A robot's camera capsule tilts between two fork arms, and this part closes the top of the arm with the drive belt. Take the tilt axis and the head's middle as datum. The arm is split level with the axis and starts 42 mm out; its rounded outside follows a radius of 68 mm. The arm holds the lower half of a bearing, 24 mm across and 5 mm wide, from 42.5 mm out; this part holds the upper half. Outside it turns a pulley, 42 mm across its flange, reaching 59 mm out. The arm has a 4.2 mm locating hole 50 mm out and 30 mm forward, and a pilot hole for a 2.9 mm tapping screw 30 mm rearward. A 4 mm pin on the capsule, 40 mm behind the axis, reaches 44.5 mm out and must be stopped when the capsule looks 33 degrees down; it touches with 14 N at every start. A greased felt ring on the capsule, 46 mm across, rubs on the inner face of arm and cap round the bearing and keeps water from it. It rains. 60 a year.

Dome, half bearing seat and curved stop in one small piece would need an expensive mould, so at 60 a year I print it in PA12 powder and paint it.

The outside is part of a sphere of 68 mm radius, with a 3 mm wall. That leaves room for pulley and belt inside, and the edge on the arm is chamfered by 0.8 mm. The bearing's upper half sits in a thick pad, so closing the cap clamps it.

In front, a 4 mm peg, 6 mm long, drops into the arm's hole. At the rear one screw goes down through a 6 mm well in the dome, so the cap comes off from outside with one screwdriver, once its silicone is cut.

I seal the cap with silicone in two places, because rain would get in through a bare joint with the arm, and an open well would be a cup 27 mm deep that leads past the screw into that joint. A thin bead goes on the joint before the cap is closed, clear of bearing and groove, and more silicone stops the well's mouth once the screw is tight. Both are renewed whenever the cap has been off.

The capsule's pin runs in a curved groove, 5 mm wide and 3 mm deep, in a 5 mm cheek. When the capsule looks down, the pin rises into the cap and meets the groove's end at 33 degrees. The solid nylon there takes 14 N easily.

The part in build123d (millimetres):

```python
"""Fork cap. The cap over the tilt belt; silicone seals its joint with the arm and the mouth of its screw's well."""

import math
from build123d import *

X, Y, Z = Vector(1, 0, 0), Vector(0, 1, 0), Vector(0, 0, 1)
CUT = Mode.SUBTRACT
TILT_BEARING = (15, 24, 5, 17.9)
WALL = 3
FORK_R = 68
FORK_GAP = 42
CAP_SCREW = (50, 30)
CAP_PEG = (50, -30)
CAP_SEAT = 8
TILT_RANGE = (-30, 90)
STOP_OVERRUN = 3
STOP_R = 40
STOP_PIN = (4, 12)


def at(point, z=Z, x=None):
    """A place whose z axis points the given way."""
    z = Vector(z).normalized()
    return Location(Plane(Vector(point), x_dir=Vector(x) if x is not None else (X if abs(z.X) < 0.99 else Y) - z * z.dot(X if abs(z.X) < 0.99 else Y), z_dir=z))


def level(points, z):
    return [(x, y, z) for x, y in points]


def block(x, y, z, mode=Mode.ADD):
    """A box between three pairs of limits."""
    with Locations(Vector(sum(x) / 2, sum(y) / 2, sum(z) / 2)):
        Box(*(abs(b - a) for a, b in (x, y, z)), mode=mode)


def boss(diameter, points, way, length, mode=Mode.ADD):
    """Round bosses that start at the points and run the given way."""
    with Locations(*[at(p, way) for p in points]):
        Cylinder(diameter / 2, length, align=(Align.CENTER, Align.CENTER, Align.MIN), mode=mode)


def drill(diameter, points, way, depth):
    boss(diameter, points, way, depth, CUT)


def bearing_half(side, way):
    """Half of a tilt bearing's seat, and the pads for the cap's screw and peg; way is -1 in the fork and 1 in a cap."""
    _, outside, width, _ = TILT_BEARING
    block((side * FORK_GAP, side * (FORK_GAP + width + 2.5)), (-17, 17), (0, way * 17))
    for x, y in (CAP_SCREW, CAP_PEG):
        block((side * FORK_GAP, side * (x + 4.5)), (y - 4.5, y + 4.5), (0, CAP_SEAT if way > 0 else -12))
    drill(outside, [(side * FORK_GAP, 0, 0)], X * side, width + 0.6)
    drill(outside - 3, [(side * FORK_GAP, 0, 0)], X * side, width + 2.5)


def stop_groove(way):
    """The closed arc in the belt arm's cheek whose ends stop the capsule's pin, just beyond the tilt's range; way is -1 in the fork and 1 in the cap."""
    play = 0.5
    over = STOP_OVERRUN - math.degrees(play / STOP_R)
    for width, depth, mode in ((STOP_PIN[0] + 6, WALL + 2, Mode.ADD), (STOP_PIN[0] + 2 * play, WALL, CUT)):
        with BuildSketch(Plane.YZ.offset(FORK_GAP)) as sketch:
            with BuildLine(mode=Mode.PRIVATE):
                arc = CenterArc((0, 0), STOP_R, -TILT_RANGE[1] - over, TILT_RANGE[1] - TILT_RANGE[0] + 2 * over)
            SlotArc(arc, width)
            with Locations((0, way * FORK_R / 2)):
                Rectangle(2 * FORK_R, FORK_R, mode=Mode.INTERSECT)
        extrude(sketch.sketch, depth, dir=X, mode=mode)


def arm_cap():
    """The domed top of a fork arm, which clamps the tilt bearing: a peg locates it in front, and a screw holds it from outside at the rear"""
    with BuildPart() as room:
        Sphere(FORK_R - WALL, rotation=(0, 90, 0))
        block((FORK_GAP + WALL, FORK_R), (-FORK_R, FORK_R), (0, FORK_R), Mode.INTERSECT)
        boss(8.6, level([CAP_SCREW], 0), Z, FORK_R, CUT)
    with BuildPart() as part:
        Sphere(FORK_R, rotation=(90, 0, 180))
        block((FORK_GAP, FORK_R + 1), (-FORK_R, FORK_R), (0, FORK_R), Mode.INTERSECT)
        chamfer(part.faces().sort_by(Axis.Z)[0].edges().filter_by(GeomType.CIRCLE), 0.8)
        add(room.part, mode=CUT)
        bearing_half(1, 1)
        drill(3.2, level([CAP_SCREW], 0), Z, CAP_SEAT)
        drill(6, level([CAP_SCREW], CAP_SEAT), Z, FORK_R)
        boss(4, level([CAP_PEG], 0), -Z, 6)
    return part.part


with BuildPart() as part:
    add(arm_cap())
    stop_groove(1)

result = part.part
```
